- A rain hood over the air outlet of an outdoor transformer cabinet; one at the front, one at the rear, 4,000 a year.
- Datum: z from the pad, y outward from the cabinet's middle.
- The outlet grille's face is at y 213. Its slots lie between z 751 and 811 and open 145 cm²; the hood must not choke them.
- The cover's lip hangs in front of the grille, with its inner face at y 216.5 and its lower edge at z 837. Rain running off it must land on the hood.
- Below the grille, a panel with its top edge at z 738 must draw straight forward under the hood.
- A separate end plate closes each end and carries the hood on the cabinet's side wall. Its joining flange, 20 x 84 mm, lies under the hood. The plates' outer faces are 577.8 mm apart.
- Nothing may project beyond y 300.
- It is handled by hand, so no sharp free corners.

Rain arrives from the cover above, and air has to leave below. The hood is one 1.52 mm DC01 sheet with two bends: an upright flange, a slope and a short lip.

The flange rises 35 mm from the crease at z 828, so 26 mm of it stands behind the cover's lip. It fits the 3.5 mm gap there and needs no screw holes, since the end plates carry the hood.

The slope runs 48 mm out and 74 mm down. The opening underneath is then 48 x 575 mm = 276 cm², nearly twice the grille's 145. The slope is 88 mm long, enough for the end plates' 84 mm flanges.

A 9 mm lip turns straight down, stiffens the front edge and lets water drip clear of the grille. It ends at z 745: 6 mm below the lowest slot and 7 mm above the panel that must pass beneath.

The outline is laser-cut and folded on a press brake. Powder goes on after the end plates are spot-welded. Free corners are rounded to 2 mm.

The model, in build123d:

```python
"""Weathershield. The origin is the crease under the cover; the hood slopes out toward -y."""

from math import radians, tan
from build123d import *

SHEET, SHEET_R = 1.52, 1.6  # enclosure steel and its inside bend radius
CORNER_R = 2  # free corners of the panels and hoods, which are carried by hand
CASE_W = 574
HOOD_REACH = 48
HOOD_ANGLE = 33
HOOD_LIP = 9
CHEEK_PLAY = 0.4  # to each side, for the powder and the welding jig
HOOD_W = CASE_W + 2 * (CHEEK_PLAY + SHEET)
HOOD_DROP = HOOD_REACH / tan(radians(HOOD_ANGLE))
HOOD_TUCK = 35


def folded(points, thickness, radius, left=1.0):
    """Section of bent sheet along the points, with that share of its thickness on their left, and that inside radius."""
    line = [Vector(*p) for p in points]
    ways = [(b - a).normalized() for a, b in zip(line, line[1:])]
    normals = [Vector(-w.Y, w.X) for w in ways]
    mitres = [normals[0], *((a + b) / (1 + a.dot(b)) for a, b in zip(normals, normals[1:])), normals[-1]]
    right_face = [p - m * thickness * (1 - left) for p, m in zip(line, mitres)]
    left_face = [p + m * thickness * left for p, m in zip(line, mitres)]
    with BuildSketch() as section:
        Polygon(*right_face, *left_face[::-1], align=None)
        for on_right, on_left, a, b in zip(right_face[1:], left_face[1:], ways, ways[1:]):
            inner, outer = (on_left, on_right) if a.cross(b).Z > 0 else (on_right, on_left)
            fillet(section.vertices().sort_by_distance(inner)[0], radius)
            fillet(section.vertices().sort_by_distance(outer)[0], radius + thickness)
    return section.sketch


with BuildPart() as hood:
    with BuildSketch(Plane.YZ):
        add(folded([(0, HOOD_TUCK), (0, 0), (-HOOD_REACH, -HOOD_DROP), (-HOOD_REACH, -HOOD_DROP - HOOD_LIP)], SHEET, SHEET_R))
    extrude(amount=HOOD_W / 2, both=True)
    corners = hood.edges().filter_by(Axis.Y).group_by(Axis.Z)
    fillet(corners[0] + corners[-1], CORNER_R)

result = hood.part
```
